- Protects a row of magnets in a linear motor's track, so that steel swarf can be wiped off without chipping them.
- The magnets form a row 286 mm long and 28 mm wide. They stand 3 mm above a steel plate that is 287.8 mm long and 45 mm wide.
- The motor passes 4 mm above that plate. At least 0.6 mm of air must remain under it, over screw heads too.
- The cover must be earthed through the plate. An M3 screw with a 3 mm high head is available 24 mm along from the plate's middle and 18.5 mm to the front.
- It must not draw the magnets' field aside.
- 600 a year.

Only 1 mm lies between magnets and motor, so the cover is 0.3 mm sheet and leaves 0.7 mm of air. Stainless 304 is practically non-magnetic and needs no coating that wiping could wear off.

It is laser cut and folded into a shallow channel 30 mm wide. The folded edges guard the magnets' ends, except at the tab's notch, and stop 0.5 mm above the plate, so the cover rests on the magnets and not on its rims.

The cover is glued to the magnets. Glue insulates, so a 6 mm wide tab makes the earth contact. It leaves the front edge through a 34 mm notch in the fold, runs along the plate and slopes down 3 mm at 30° to the screw. The head on the 0.3 mm tab ends 3.3 mm above the plate, level with the cover, and keeps the same 0.7 mm.

By itself, the notch would leave the front ends of two magnets bare, and 4 mm of one more on each side of them. When the cover is glued on, these ends are therefore coated with a bead of stiff epoxy paste, 34 mm long and 1 mm thick, from the plate up to the cover but no higher. The tab's foot lies 1.5 mm from the magnets, so the bead stays 0.5 mm clear of it and leaves bare metal for the earth contact.

The part in CadQuery (millimetres):

```python
"""Magnet cover. A shallow channel over the magnets; heights from the top of their plate."""

import math
import cadquery as cq

CLEARANCE = {3: 3.4, 4: 4.5, 5: 5.5}
POLE_PITCH = 12
POLES = 24
PLATE_L = POLE_PITCH * POLES
PLATE_W = 45
PLATE_GAP = 0.2
TRACK_PITCH, TRACK_SPAN = 4 * POLE_PITCH, 37
MAGNET_T = 4
POCKET_DEPTH = 1
MAGNET_RISE = MAGNET_T - POCKET_DEPTH
FOIL_T, FOIL_W, FOIL_R, FOIL_LIFT = 0.3, 30, 0.5, 0.5
TAB_AT = (TRACK_PITCH / 2, -TRACK_SPAN / 2)  # a tab runs down from each glued cover to this screw, which earths it
TAB_W, TAB_FOOT_L, TAB_SLOPE, TAB_NOTCH, TAB_RELIEF = 6, 8, 30, 34, 0.2
TAB_END = TAB_AT[0] + TAB_W / 2
TAB_MIDDLE = TAB_AT[0] / 2
TAB_KNEE = TAB_END - TAB_FOOT_L - MAGNET_RISE / math.tan(math.radians(TAB_SLOPE))

top, tab_y = MAGNET_RISE + FOIL_T, TAB_AT[1]
channel = (
    cq.Workplane("XY", origin=(0, 0, FOIL_LIFT))
    .box(PLATE_L - PLATE_GAP, FOIL_W, top - FOIL_LIFT, centered=(True, True, False))
    .edges("|X and >Z")
    .fillet(FOIL_R + FOIL_T)
    .faces("<Z or <X or >X")
    .shell(-FOIL_T)
)
# a bead of epoxy guards the magnets' ends in this notch
notch = cq.Workplane("XY", origin=(TAB_MIDDLE, -FOIL_W / 2, 0)).box(
    TAB_NOTCH, 2 * (FOIL_T + FOIL_R + TAB_RELIEF), PLATE_W
)
bridge = cq.Workplane("XY", origin=(0, tab_y / 2, MAGNET_RISE)).box(
    TAB_W, -tab_y, FOIL_T, centered=(True, True, False)
)

# the bends' corners on the two sides of the foil
miter = FOIL_T / 2 * math.tan(math.radians(TAB_SLOPE / 2))
foot = TAB_END - TAB_FOOT_L
knee_over, knee_under = (TAB_KNEE + miter, top), (TAB_KNEE - miter, MAGNET_RISE)
foot_over, foot_under = (foot + miter, FOIL_T), (foot - miter, 0)


def bend_edge(corner):
    return cq.selectors.NearestToPointSelector((corner[0], tab_y, corner[1]))


tab = (
    cq.Workplane("XZ", origin=(0, tab_y, 0))
    .polyline(
        [
            (-TAB_W / 2, top),
            knee_over,
            foot_over,
            (TAB_END, FOIL_T),
            (TAB_END, 0),
            foot_under,
            knee_under,
            (-TAB_W / 2, MAGNET_RISE),
        ]
    )
    .close()
    .extrude(TAB_W / 2, both=True)
    .edges(bend_edge(knee_over) + bend_edge(foot_under))
    .fillet(FOIL_R + FOIL_T)
    .edges(bend_edge(knee_under) + bend_edge(foot_over))
    .fillet(FOIL_R)
)
screw_hole = cq.Workplane("XY").moveTo(*TAB_AT).circle(CLEARANCE[3] / 2).extrude(top)

result = channel.cut(notch).union(bridge).union(tab).cut(screw_hole)
```
